We need the removable palm-side cover for the elbow half of a robot forearm, 20 a year. z runs from the elbow end to the hand, x to the thumb, y to the back.

Outer oval, x then y:
- z 0: -24 to 60, -32 to 48
- z 33: -32 to 66, -37 to 53
- z 66: -36 to 68, -38 to 54
- z 99: -35 to 66, -36 to 51

The cover is everything below y = 3. Another cover continues at z 99.

The elbow's piston pins to it at z 17, 53.5 mm from (18, 8), 32° from -y towards +x. Rod end: 4 mm pin, 7 wide, 14 across. It pulls outwards with 90 N, at times 290 N.

The end cap offers M3 lugs at z 6, 33.6 mm out along -y and 36.3 mm out 52° towards -x, and a drilled post under the piston, 34 mm out, ending at z 0. The back shell has M3 nuts at z 54, y -4, both sides.

A 2 mm wall is enough for a lid, but this one also takes the pull of the elbow's piston. The work is to lead 290 N from the pin to the end cap without loading the thin wall.

Two fins, 5 mm thick and 8 mm apart, take the 7 mm rod end. Each leaves 3.4 mm outside its 4.2 mm hole: 290 / (4 × 5 × 3.4) = 4.3 MPa in shear. Near the elbow the wall grows to a belt of 5.5 mm, up to z 28. It runs to 7 mm pads under the two lug screws. A boss right under the fins holds a nut for the third screw, which comes up through the post.

It is filament-printed in ABS, standing on the elbow end with six perimeters. The pull then lies in the layers, and the fins lean out at less than 45°, so they need no support. A 4 mm lap at the other end takes the next cover's glue.

CAD program (CadQuery, mm):

```python
"""Rear cover. The elbow's piston pulls on its fins, and a thick belt leads that pull to the three cap screws. The arm hangs straight before the cover is taken off. The elbow end, z 0 in the brief, lies at z = -284 here; x and y are the same."""

import math
import cadquery as cq

NUT_FLATS = 5.5
GLUE = 0.1  # bond line in a socket
CLEAR = 3.4
HEAD_ROOM = 6.2
FULL = 2.3  # exponent of the oval sections
HOUSING_FOOT = -101
WALL, LIP, RIM, RIM_PLAY = 2, 4.3, 3, 0.1  # shell; inner face of its lips; the plane where cover and back shell meet; their seam
SEAM = -185
ELBOW = -284
CAP_FOOT = -293
FOREARM_ROWS = (
    (ELBOW, -24, 60, -32, 48),
    (-251, -32, 66, -37, 53),
    (-218, -36, 68, -38, 54),
    (SEAM, -35, 66, -36, 51),
    (-157, -33.5, 59.5, -33, 44),
    (-129, -32.5, 51.5, -29.5, 36),
    (HOUSING_FOOT, -33, 44, -27, 29),
)
SIDE_SCREW_Y, SIDE_SCREW_Z, SIDE_SCREW_SEATS, SIDE_SCREW_TILT = -4, -230, (-33.9, 66.1), (11.5, 4)
CAP_SCREWS = ((0, 40.6), (-52, 43.3))
CAP_SCREW_Z = -278
CAP_PAD = 7
CAP_LUG_WIDTH = 12
CAP_LUG_RISE = 4.5
FIN_SCREW_RADIUS, FIN_BOSS = 34, 11  # a third goes up through the cap's end, into a boss right under the fins
CAP_NUT_DEPTH = 13.4  # from under a cap screw's head to its nut
BELT, BELT_TOP, BELT_EDGE = 5.5, -256, -8  # the cover's wall from the fins to the cap screws, up to this z and y
FIN_ANGLE, FIN_PITCH, FIN_THICK = 32, 13, 5  # the fins stand square to the elbow's axis
FIN_OUTLINE = ((-38, ELBOW), (-50, ELBOW), (-61, -272), (-46, -228), (-38, -228))  # y, z
PISTON_PIN, PISTON_RADIUS, PISTON_Z = 4.2, 53.5, -267  # the hole in them for the piston's eye, a 4 mm rod end, 14 across and 7 wide
BED_X = 15
ELBOW_CENTRE = (sum(FOREARM_ROWS[0][1:3]) / 2, sum(FOREARM_ROWS[0][3:]) / 2, 0)


def about_elbow(body, angle):
    """Turn a body about z, then move it from the origin to the elbow's centre."""
    return body.rotate((0, 0, 0), (0, 0, 1), angle).translate(ELBOW_CENTRE)


def block(x0, x1, y0, y1, z0, z1):
    return cq.Workplane("XY").box(x1 - x0, y1 - y0, z1 - z0, centered=False).translate((x0, y0, z0))


def slab(z0, z1, y0=-60, y1=70):
    return block(-60, 90, y0, y1, z0, z1)


def oval(z, x0, x1, y0, y1, inset=0):
    """A section between an ellipse and a rounded rectangle."""
    a, b, points = (x1 - x0) / 2 - inset, (y1 - y0) / 2 - inset, []
    for k in range(20):
        angle = math.radians(18 * k + 81)
        c, s = math.cos(angle), math.sin(angle)
        reach = (abs(c) ** FULL + abs(s) ** FULL) ** (-1 / FULL)
        points.append(cq.Vector((x0 + x1) / 2 + a * reach * c, (y0 + y1) / 2 + b * reach * s, z))
    edge = cq.Edge.makeSpline(points, periodic=True, parameters=[float(k) for k in range(21)])
    return cq.Wire.assembleEdges([edge])


def loft(sections, ruled=False):
    return cq.Workplane(obj=cq.Solid.makeLoft(sections, ruled))


def skin(inset=0):
    return loft([oval(*row, inset) for row in FOREARM_ROWS])


def seam_band(y0, y1):
    """The flange on a rear section, and its lap that the front section is glued over."""
    seam = FOREARM_ROWS[3]
    below = [edge + shift for edge, shift in zip(seam, (-8, -0.3, 1.3, -0.7, 1.3))]
    above = [edge + shift for edge, shift in zip(seam, (4, 0.2, -0.9, 0.4, -0.9))]
    flange = loft([oval(*below, 1.3), oval(*seam, 1)], ruled=True).intersect(slab(SEAM - 7, SEAM, y0, y1))
    lap = loft([oval(*seam, WALL + 0.2), oval(*above, WALL + 0.4)], ruled=True).intersect(slab(SEAM, SEAM + 4, y0, y1))
    bore = loft([oval(*below, 1), oval(SEAM - 3, *seam[1:], LIP - 0.3), oval(*above, LIP)], ruled=True)
    return flange.cut(bore), lap.cut(bore)


def screw_seat(plane, depth):
    """A spot face and a clearance hole."""
    spot_face = cq.Workplane(plane).circle(HEAD_ROOM / 2).extrude(3)
    return spot_face.union(cq.Workplane(plane).circle(CLEAR / 2).extrude(-depth))


half = CAP_LUG_WIDTH / 2
lug_top = CAP_SCREW_Z + CAP_LUG_RISE

part = skin().cut(skin(WALL)).intersect(slab(ELBOW, SEAM, -60, RIM - RIM_PLAY))
for piece in seam_band(-60, RIM - 3.4):
    part = part.union(piece)

belt = skin(1.4).cut(skin(BELT)).intersect(slab(ELBOW, BELT_TOP, -60, BELT_EDGE))
part = part.union(belt)

bed = (
    cq.Workplane("YZ", origin=(BED_X - 1, 0, 0))
    .polyline([(-60, BELT_TOP - 2), (-31, BELT_TOP - 2), (-32.5, -218), (-30.5, SEAM), (-60, SEAM)])
    .close()
    .extrude(2)
    .intersect(skin(1.2))
)
part = part.union(bed)

for angle, seat in CAP_SCREWS:
    lug = block(-half, half, 3 - seat, CAP_PAD - seat, ELBOW, lug_top)
    part = part.union(about_elbow(lug, angle))

boss = (
    cq.Workplane("XY", origin=(0, 0, ELBOW))
    .polyline([
        (1.5 * FIN_BOSS, -FIN_SCREW_RADIUS - FIN_BOSS),
        (FIN_BOSS / 3, FIN_BOSS / 2 - FIN_SCREW_RADIUS),
        (-FIN_BOSS / 3, FIN_BOSS / 2 - FIN_SCREW_RADIUS),
        (-1.5 * FIN_BOSS, -FIN_SCREW_RADIUS - FIN_BOSS),
    ])
    .close()
    .extrude(lug_top - ELBOW)
)
part = part.union(about_elbow(boss, FIN_ANGLE).intersect(skin(3)))

fin = cq.Workplane("YZ").polyline(FIN_OUTLINE).close().extrude(FIN_THICK / 2, both=True)
outside = skin(1)
for x in (-FIN_PITCH / 2, FIN_PITCH / 2):
    part = part.union(about_elbow(fin.translate((x, 0, 0)), FIN_ANGLE).cut(outside))

piston_pin = (
    cq.Workplane("YZ", origin=(0, -PISTON_RADIUS, PISTON_Z))
    .circle(PISTON_PIN / 2)
    .extrude(FIN_PITCH, both=True)
)
part = part.cut(about_elbow(piston_pin, FIN_ANGLE))

# the screws that tie the cover to the elbow cap: two into the cap's lugs, then the one under the fins
for angle, seat in CAP_SCREWS:
    plane = cq.Plane(origin=(0, -seat, CAP_SCREW_Z), xDir=(1, 0, 0), normal=(0, -1, 0))
    part = part.cut(about_elbow(screw_seat(plane, CAP_PAD), angle))

under_fins = (
    cq.Workplane("XY", origin=(0, -FIN_SCREW_RADIUS, CAP_FOOT))
    .circle(CLEAR / 2)
    .extrude(CAP_NUT_DEPTH)
)
cap_nut_pocket = (
    cq.Workplane("XY", origin=(0, -FIN_SCREW_RADIUS, CAP_FOOT + CAP_NUT_DEPTH))
    .polygon(6, (NUT_FLATS + 2 * GLUE) / math.cos(math.radians(30)))
    .extrude(7)
)
part = part.cut(about_elbow(under_fins.union(cap_nut_pocket), FIN_ANGLE))

# side screws, square to the wall
for x in SIDE_SCREW_SEATS:
    outward = (math.copysign(1, x), *[-math.tan(math.radians(tilt)) for tilt in SIDE_SCREW_TILT])
    plane = cq.Plane(origin=(x, SIDE_SCREW_Y, SIDE_SCREW_Z), normal=outward)
    part = part.cut(screw_seat(plane, 4))

result = part
```
